In the top joint of a telescopic mast, a 30 mm square tube slides in a 40 mm one with 2 mm walls, and this part guides it at the outer tube's mouth, in sun and salt water, 2 a year. Measured from the outer tube's axis and top end, a 10 mm pad presses the inner tube's (+x, +y) corner along the diagonal with 1,500 N at 90 mm down; at the same height an 8 mm drag pad comes through the +x face and a 5 mm pin through the +y face, each 20 mm from the outer tube's corner. A lower guide, 70 mm long, comes up from below and must stop with 180 mm of overlap left, two 2.9 mm tapping screws enter the tube's ±y faces 7 mm down, and a 6 mm cable with a plug 16.5 mm across must be led past at x = −36, y = 18.

The pad pushes the inner tube into the opposite corner, so the guide has to be solid there and can be loose elsewhere. Its walls are 3 mm on the two far sides, filling the gap between the tubes, and 2 mm on the clamp's sides. That puts 0.6 mm of sliding play and 0.4 mm of fitting play where the clamp closes them.

The sleeve is 110 mm long, which with the lower guide makes up the 180 mm. Each far face takes at most 1,061 N from the clamp over 30 × 110 mm, about 0.3 MPa if evenly spread.

A 4 mm flange rests on the tube's end. Two ears reach down outside the tube and take the screws. The cable's eye narrows to 18 mm and flares to 24 mm at both ends, so the plug passes and no edge chafes the jacket.

ASA stands the sun. The part prints solid with its flange on the bed, and the pad's corner window has a 45 degree roof that needs no support.

CAD program (build123d, mm):

```python
"""Upper bush."""

from build123d import *

SLIP = 0.2  # the openings for drag pad and lock pin are twice this larger, a side, than the tube's own holes
SHEET_TIP_HOLE = 3
M3_CLEAR = 3.4
TUBE = 30
MID_TUBE = 40
TUBE_WALL = 2
GUIDE_PLAY, GUIDE_SLIP = 0.6, 0.4  # on the sliding faces and in the seats, all on the clamp's side: in the opposite corner, bush and slider fill the gap
BUSH_L, BUSH_FLANGE, BUSH_SCREW_DROP, BUSH_WINDOW = 110, 4, 7, 13.5
BUSH_EAR_W, BUSH_EAR_T, BUSH_EAR_GAP = 12, 2.4, 0.05
SLIDER_L = 70
OVERLAP = BUSH_L + SLIDER_L
CLAMP_DROP = OVERLAP / 2
SIDE_HOLE = 20  # from the corner to the drag pad and to the lock pin
DRAG_THREAD, DRAG_PITCH = 10, 1.5
DRAG_HOLE = DRAG_THREAD - DRAG_PITCH
LOCK_HOLE = 5.5
TUBE_STEP = (MID_TUBE - TUBE) / 2
EYE_REACH, EYE_Y, EYE_D, EYE_H, EYE_BORE, EYE_MOUTH = 16, 18, 30, 16, 18, 24  # flared both ways; the base plug passes
UP = (Align.CENTER, Align.CENTER, Align.MIN)


def bore(size):
    return size - 2 * TUBE_WALL


def ear_span(size):
    return size + 2 * (BUSH_EAR_GAP + BUSH_EAR_T)


def clamp_axes(corner, z):
    """Planes on the corner and on the two faces beside it, looking outward: clamp pad, drag pad, lock pin."""
    return (Plane((corner, corner, z), x_dir=(0, 0, 1), z_dir=(1, 1, 0)), Plane((corner, corner - SIDE_HOLE, z), z_dir=(1, 0, 0)), Plane((corner - SIDE_HOLE, corner, z), z_dir=(0, 1, 0)))


def guide_square(size, play, radius=0):
    """A square whose two sides by the clamp are moved out by play."""
    with BuildSketch() as square:
        with Locations((play / 2, play / 2)):
            Rectangle(size + play, size + play)
        if radius:
            fillet(square.vertices(), radius)
    return square.sketch


def eye_centre(outer):
    return -outer / 2 - EYE_REACH, EYE_Y


inner = TUBE
outer = MID_TUBE

with BuildPart() as bush:
    extrude(guide_square(bore(outer), -GUIDE_SLIP, 1), amount=-BUSH_L)
    chamfer(bush.edges().group_by(Axis.Z)[0], 0.6)
    with BuildSketch():  # the flange, and the neck of the cable's eye
        RectangleRounded(outer, outer, 1)
        with Locations((eye_centre(outer)[0], outer / 2)):
            Rectangle(EYE_REACH + TUBE_WALL, outer / 2 - EYE_Y + EYE_D / 2, align=(Align.MIN, Align.MAX))
    extrude(amount=BUSH_FLANGE)
    eye = Plane((*eye_centre(outer), BUSH_FLANGE - EYE_H / 2), x_dir=(1, 0, 0), z_dir=(0, -1, 0))
    with Locations(eye.origin):
        Cylinder(EYE_D / 2, EYE_H)
    with BuildSketch(eye):
        with BuildLine():
            waist = ThreePointArc((EYE_MOUTH / 2, -EYE_H / 2), (EYE_BORE / 2, 0), (EYE_MOUTH / 2, EYE_H / 2))
            Polyline(waist @ 1, (0, EYE_H / 2), (0, -EYE_H / 2), waist @ 0)
        make_face()
    revolve(axis=Axis(eye.origin, (0, 0, 1)), mode=Mode.SUBTRACT)
    extrude(guide_square(inner, GUIDE_PLAY), amount=BUSH_L, both=True, mode=Mode.SUBTRACT)
    chamfer(bush.faces().sort_by(Axis.Z)[-1].inner_wires().sort_by(Axis.X)[-1].edges(), 0.6)
    with BuildSketch(Plane.XZ), Locations((0, -BUSH_SCREW_DROP)):
        Circle(SHEET_TIP_HOLE / 2)
    extrude(amount=outer, both=True, mode=Mode.SUBTRACT)
    for side in (-1, 1):  # two ears reach down outside the tube
        with BuildSketch(Plane.XZ.offset(side * ear_span(outer) / 2)), Locations((0, -BUSH_SCREW_DROP)):
            Circle(BUSH_EAR_W / 2)
            Rectangle(BUSH_EAR_W, BUSH_SCREW_DROP + BUSH_FLANGE, align=(Align.CENTER, Align.MIN))
            Circle(M3_CLEAR / 2, mode=Mode.SUBTRACT)
        extrude(amount=-side * BUSH_EAR_T)
        with Locations((0, side * outer / 2, 0)):
            Box(BUSH_EAR_W, BUSH_EAR_T, BUSH_FLANGE, align=UP)
    for axis, d in zip(clamp_axes(outer / 2, -CLAMP_DROP)[1:], (DRAG_HOLE, LOCK_HOLE)):
        with Locations(axis):
            Hole(d / 2 + 2 * SLIP, 3 * TUBE_STEP)
    for wall, way in ((Plane.YZ, 1), (Plane.XZ, -1)):  # the clamp pad's window in the corner, with a roof of 45 degrees
        with BuildSketch(wall.offset(way * inner / 2)), Locations((outer / 2, -CLAMP_DROP)):
            RegularPolygon(BUSH_WINDOW, 4)
        extrude(amount=way * TUBE_STEP, mode=Mode.SUBTRACT)

result = bush.part
```
